- Keeps fingers out of a belt drive where it sticks out beyond a deck.
- Datum: the drive web's inner face (y 0, belts on the negative side), start of stroke (x 0), drive level (z 0); mm.
- Web: y 0 to 10, lower edge at z -106 as far as x 722, from where it rises to z -80 at x 730, with M4 threads opening downward at x 575 and 710, y 5. The deck ends at x 550; an end plate stands at x 742.
- End pulley: axis at x 700, z -70, 54 across its flanges; its screw head reaches y -42.
- Motor pulley: axis at x 634, z -70, 30 across its flanges; a second belt joins it to the end pulley.
- Moving parts at full overtravel: a belt bracket up to x 627.5, out to y -41, z -43 and lower. Above it an upright leg with screw heads, y -32 to -24, reaches down to z -46 and forward to x 667.5. The rail's carriage, y -16 to -4, reaches down to z -40 and forward to x 628.5.
- A rail buffer hangs down to z -30.
- Hands load trays just above. 120 a year.

The belt must be closed in from below, the side, the end and above, yet the carriage still has to run in. So this is a trough with a partial lid, from 1.5 mm DC01, laser cut and bent.

The trough starts at x 552, just past the deck. Its floor screws to the web's lower edge with two M4 screws. The side wall's inner face is at y -45.5, which is 3.5 mm from the pulley's screw head. The wall ends at z -38 in a short inward lip.

The lid begins at x 631, 2.5 mm beyond the rail carriage's farthest point and 3.5 mm beyond the belt bracket's. The upright leg goes farther, to 667.5, so the lid has a slit from y -35 to -21 that ends at x 671. Behind that it covers the pulley, 3.5 mm above its flanges and 8 below the buffer.

An end wall at x 741 closes the trough, 1 mm before the end plate. Black powder coat finishes it.

Fingers still get in from above. The top is open 35 mm wide from x 552 to 631, right up to the motor pulley, and the 14 mm slit ends about 33 mm from where the belt runs onto the end pulley; ISO 13857 asks for 120 mm behind such a slot. The carriage needs both openings, so the guard alone can't keep fingers out there. The sorter's designer is asked for a light grid of 14 mm resolution on each side from which hands reach the trough. It stops the shuttle, and stands off by 2000 mm/s times the stopping time: 200 mm at 0.1 s. Until the grids are in place and working, the shuttle may not run.

The web's rising edge also leaves a hole beside the end pulley, 26 mm high and 10 to 17 mm wide. So the floor has a tab at the rear edge, from x 718 to 740, bent up behind the web to z -75 with its inner face at y 12. Beside the web the end wall stops at y -1; lower down that would leave a way in 13 mm wide between it and the tab, under the web's end. So from z -82 down the end wall runs on to y 11, 1 mm short of the tab.

The part in build123d (millimetres):

```python
"""Shuttle guard."""

import math
from typing import NamedTuple
from build123d import *

UP = (0, 0, 1)
RIGHT = (1, 0, 0)
BACK = (0, 1, 0)
CUT = Mode.SUBTRACT
SHEET = 1.5
WEB = 10
WEB_LOW = -106
SHORT_STROKE = 600
SHUTTLE_WEB = (-60, 742)
WAYS = {"x": RIGHT, "y": BACK, "z": UP}
CLEARANCE = {3: 3.4, 4: 4.5, 5: 5.5, 6: 6.6, 8: 9}
COUNTERBORE = {3: 6, 4: 8, 5: 10, 6: 11, 8: 15}


def along(at, way):
    """A place at a point, with its z axis along way."""
    return Location(Plane(at, z_dir=way))


def sketch(axis, at, corners):
    """An outline across an axis: corners (y, z), (x, z) or (x, y), each with its radius if it is rounded."""
    with BuildSketch() as shape:
        Polygon(*[c[:2] for c in corners], align=None)
        for u, v, radius in (c for c in corners if len(c) > 2 and c[2]):
            fillet(shape.vertices().sort_by_distance((u, v, 0))[0], radius)
    return {"x": Plane.YZ.offset(at), "y": Plane.XZ.offset(-at), "z": Plane.XY.offset(at)}[axis] * shape.sketch


def prism(axis, start, end, corners, mode=Mode.ADD):
    extrude(sketch(axis, start, corners), amount=end - start, dir=WAYS[axis], mode=mode)


def rods(points, way, d, length, mode=Mode.ADD):
    with Locations(*[along(p, way) for p in points]):
        Cylinder(d / 2, length, align=(Align.CENTER, Align.CENTER, Align.MIN), mode=mode)


def holes(points, way, d, depth):
    rods(points, way, d, depth, CUT)


def fold(axis, start, end, line, thick=SHEET, radius=None):
    """Sheet that is bent along an axis. The line is the face that lies outside at its first corner."""
    points, radius = [Vector(*p) for p in line], radius or thick
    ways = [(b - a).normalized() for a, b in zip(points, points[1:])]
    turns = [math.copysign(1, a.cross(b).Z) for a, b in zip(ways, ways[1:])]
    inward = [Vector(-w.Y, w.X) * turns[0] * thick for w in ways]
    shifts = [inward[0], *(a + b for a, b in zip(inward, inward[1:])), inward[-1]]
    outer = [0, *(radius + thick if t == turns[0] else radius for t in turns), 0]
    inner = [0, *(radius if t == turns[0] else radius + thick for t in turns), 0]
    near = [(p.X, p.Y, r) for p, r in zip(points, outer)]
    far = [((p + s).X, (p + s).Y, r) for p, s, r in zip(points, shifts, inner)]
    prism(axis, start, end, near + far[::-1])


class Bolts(NamedTuple):
    """A set of like screws. Their heads bear at seats, sunk by sink; they point along way, and their thread begins grip further on."""
    kind: str
    d: int
    length: float
    grip: float
    way: tuple
    seats: list
    sink: float = 0

    def points(self, depth):
        return [Vector(seat) + Vector(self.way) * depth for seat in self.seats]

    def at(self, place):
        """The same screws, seen from the frame in which place is given."""
        start = place.position
        return self._replace(way=tuple((place * Pos(self.way)).position - start), seats=[tuple((place * Pos(s)).position) for s in self.seats])


def clear(*sets):
    """Clearance holes, counterbored where the heads are sunk."""
    for bolts in sets:
        holes(bolts.points(0), bolts.way, CLEARANCE[bolts.d], bolts.grip)
        if bolts.sink:
            holes(bolts.points(-bolts.sink), bolts.way, COUNTERBORE[bolts.d], bolts.sink)


def grid(xs, ys, zs):
    return [(x, y, z) for x in xs for y in ys for z in zs]


BUTTON = "Button screw"
SHUTTLE_GUARD_BOLTS = Bolts(BUTTON, 4, 8, SHEET, UP, grid((575, 710), [WEB / 2], [WEB_LOW - SHEET]))

low, face, top, end, lid = WEB_LOW - SHEET, -47, -38, SHUTTLE_WEB[1] - 1, SHORT_STROKE + 31
with BuildPart() as guard:
    fold("x", 552, end - 6, [(WEB, low), (face, low), (face, top), (-35, top)])
    prism("z", top - SHEET, top, [(lid + 40, -35), (end - 6, -35), (end - 6, -1), (lid, -1), (lid, -21), (lid + 40, -21)])
    fold("z", low + 5, top - 5, [(end - 20, face), (end, face), (end, -1)])
    prism("x", end - SHEET, end, [(-1, low + 5), (WEB + 1, low + 5), (WEB + 1, -82), (-1, -82)])  # the end wall runs on under the web's end
    fold("x", end - 23, end - 1, [(WEB + 2 + SHEET, -75), (WEB + 2 + SHEET, low), (WEB, low)])  # a tab behind the web's rising edge
    clear(SHUTTLE_GUARD_BOLTS)

result = guard.part
```
